Under a quadcopter's frame plate hangs a battery of 86 x 135 x 34 mm and 0.85 kg, and below that a 0.3 kg camera mount; this piece carries both, and a hard landing makes 38 N of them. With the plate's underside as height datum and its centre as origin, the pack's base lies 37.5 mm down, the pack runs from y -62 to 73 and slides out toward +y, the plate has 3.4 mm holes at (±51, ±30), the mount's four M3 posts, 22 mm long, start under the pack at x ±25, y -44 and 6, and leg brackets fill the plate outside x ±50 wherever y is beyond ±38. The shell below comes within 2.6 mm of the pack's base, air should reach the pack, and 100 are needed a year.

A hat section does the job in one sheet: floor, two walls and two flanges, cut by laser and bent four times. In 1 mm 5052-H32 an inside radius of 1 mm bends without cracking, and the floor uses only 1 of the 2.6 mm above the shell. The walls stand 87 mm apart, which leaves the pack 0.5 mm each side.

The flanges are only 72 mm long, so they end 2 mm short of the leg brackets, and the walls taper from the full-length floor up to them. Clinch nuts in the flanges take screws from above: 38 N over four is under 10 N each. The posts are clinched into the floor.

Six floor windows, 28 x 24 mm, and a 62 x 18 mm slot in each wall save weight and let air at the pack. The post holes lie in the solid strips beside the windows.

CAD program (CadQuery, mm):

```python
"""Battery tray. A hat section under the lower plate; the gimbal's posts are clinched into its floor.
z = 0 lies 16 mm above the plate's underside."""

import cadquery as cq

PLATE_T = 1.5
GAP_HALF = 14.5
DECK_Z = GAP_HALF + PLATE_T
BATTERY, BATTERY_FRONT = (86, 135, 34), -62
TRAY_T, TRAY_R, TRAY_HALF, TRAY_FLOOR = 1, 1, 43.5, -53.5  # inside faces
TRAY_FLANGE, TRAY_FLANGE_L, TRAY_NUT_AT = 56, 72, (51, 30)
TRAY_WINDOWS = ((23, -21), (23, 24), (23, 54))  # each side of the floor's middle
TRAY_WINDOW, TRAY_SIDE_WINDOW = (28, 24), (62, 18)
CLINCH_HOLE = 4.2
YAW_Y = -19
HANGER_PITCH = 50


def grid(dx, dy, x=0, y=0):
    """The corners of a rectangular hole pattern."""
    return [(x + i * dx / 2, y + j * dy / 2) for i, j in ((1, 1), (-1, 1), (-1, -1), (1, -1))]


TRAY_NUTS = grid(2 * TRAY_NUT_AT[0], 2 * TRAY_NUT_AT[1])
HANGER_POSTS = grid(HANGER_PITCH, HANGER_PITCH, 0, YAW_Y)
TRAY_SHOULDER = 5  # the side walls taper between the two bends

t, top = TRAY_T, -DECK_Z
front, rear, half = BATTERY_FRONT, BATTERY_FRONT + BATTERY[1], TRAY_FLANGE_L / 2
low, high = TRAY_FLOOR + TRAY_SHOULDER, top - TRAY_SHOULDER

section = [(TRAY_HALF, TRAY_FLOOR), (TRAY_HALF, top), (TRAY_FLANGE, top), (TRAY_FLANGE, top - t), (TRAY_HALF + t, top - t), (TRAY_HALF + t, TRAY_FLOOR - t)]
section += [(-x, z) for x, z in reversed(section)]
tray = cq.Workplane("XZ", origin=(0, rear, 0)).polyline(section).close().extrude(BATTERY[1])
for radius, corners in ((TRAY_R, ((TRAY_HALF, TRAY_FLOOR), (TRAY_HALF + t, top - t))), (TRAY_R + t, ((TRAY_HALF, top), (TRAY_HALF + t, TRAY_FLOOR - t)))):
    tray = (
        tray.edges("|Y")
        .filter(lambda e: (round(abs(e.Center().x), 3), round(e.Center().z, 3)) in corners)
        .fillet(radius)
    )

side = (
    cq.Workplane("YZ", origin=(-TRAY_FLANGE - 1, 0, 0))
    .polyline([(front, TRAY_FLOOR - 2), (rear, TRAY_FLOOR - 2), (rear, low), (half, high), (half, top + 1), (-half, top + 1), (-half, high), (front, low)])
    .close()
    .moveTo(0, (TRAY_FLOOR + top) / 2)
    .slot2D(*TRAY_SIDE_WINDOW)
    .extrude(2 * (TRAY_FLANGE + 1))
)
tray = tray.intersect(side)

window = cq.Sketch().rect(*TRAY_WINDOW).vertices().fillet(5).reset()
tray = (
    tray.copyWorkplane(cq.Workplane("XY", origin=(0, 0, TRAY_FLOOR)))
    .pushPoints([(s * x, y) for x, y in TRAY_WINDOWS for s in (1, -1)])
    .placeSketch(window)
    .cutBlind(-t)
    .pushPoints(HANGER_POSTS)
    .circle(CLINCH_HOLE / 2)
    .cutBlind(-t)
    .copyWorkplane(cq.Workplane("XY", origin=(0, 0, top)))
    .pushPoints(TRAY_NUTS)
    .hole(CLINCH_HOLE, t)
)

result = tray
```
